A spreader link swings on the outside of a sawhorse leg, and this part is its pivot. Taking the leg's outer face as datum, the leg is 25 mm wide with 8.3 mm holes through both thin walls. A loose 5 mm spacer holds the link off, so the link, 2.5 mm thick with an 8.3 mm hole, lies from 5 to 7.5 mm out. It pulls with up to 390 N along the leg's face and must always turn freely, although paint can add 0.2 mm to the stack. The hollow leg must not be squeezed. The inner side of the leg is open for fastening; 240,000 are needed a year, for outdoor use.

Free turning and an unsqueezed leg both call for a shoulder that takes the clamping itself. The shoulder is 8 mm in diameter and 33.1 mm long: 25 for the leg, 5 for the spacer, 2.5 for the link and 0.6 of play, of which paint may take 0.2.

The link pulls up to 6.85 mm out from the leg: 390 × 6.85 = 2670 Nmm, or 53 MPa in the shoulder. The core of a plain M6 thread would see about 250 MPa.

The M6 end is 12 mm long. It takes a washer and a lock nut, which close on the shoulder's end. A low round head, 12 mm across and 2.5 mm high, keeps the link on and doesn't snag clothes. Its 4 mm hexagon socket is 3 mm deep and runs slightly into the shoulder.

Cold heading C10C and rolling the thread suits this number. The screw is zinc plated.

The part in FreeCAD (millimetres):

```python
"""Link screw."""

import math

import FreeCAD as App
import Part
from FreeCAD import Vector

TUBE = 25
AXLE = 8
STRIP_T = 2.5
SPACER = 5
END_PLAY = 0.6
ROUND_HEAD = (12, 2.5)
SOCKET = (4, 3)
LINK_SCREW = (AXLE, TUBE + SPACER + STRIP_T + END_PLAY), (6, 12)


def headed(*steps, head=ROUND_HEAD):
    """A round head on z = 0 and, under it, a shank in steps of diameter and length."""
    piece = Part.makeCylinder(head[0] / 2, head[1])
    rim = max(piece.Edges, key=lambda e: e.CenterOfMass.z)
    piece = piece.makeFillet(head[1] / 2, [rim])
    z = 0
    for d, length in steps:
        z -= length
        piece = piece.fuse(Part.makeCylinder(d / 2, length, Vector(0, 0, z)))
    return piece


corner = SOCKET[0] / 2 / math.cos(math.pi / 6)
points = [
    Vector(
        corner * math.cos(i * math.pi / 3),
        corner * math.sin(i * math.pi / 3),
        ROUND_HEAD[1],
    )
    for i in range(6)
]
socket = Part.Face(Part.makePolygon(points + points[:1])).extrude(
    Vector(0, 0, -SOCKET[1])
)

screw = headed(*LINK_SCREW).cut(socket).removeSplitter()

result = screw
Part.show(result)
```
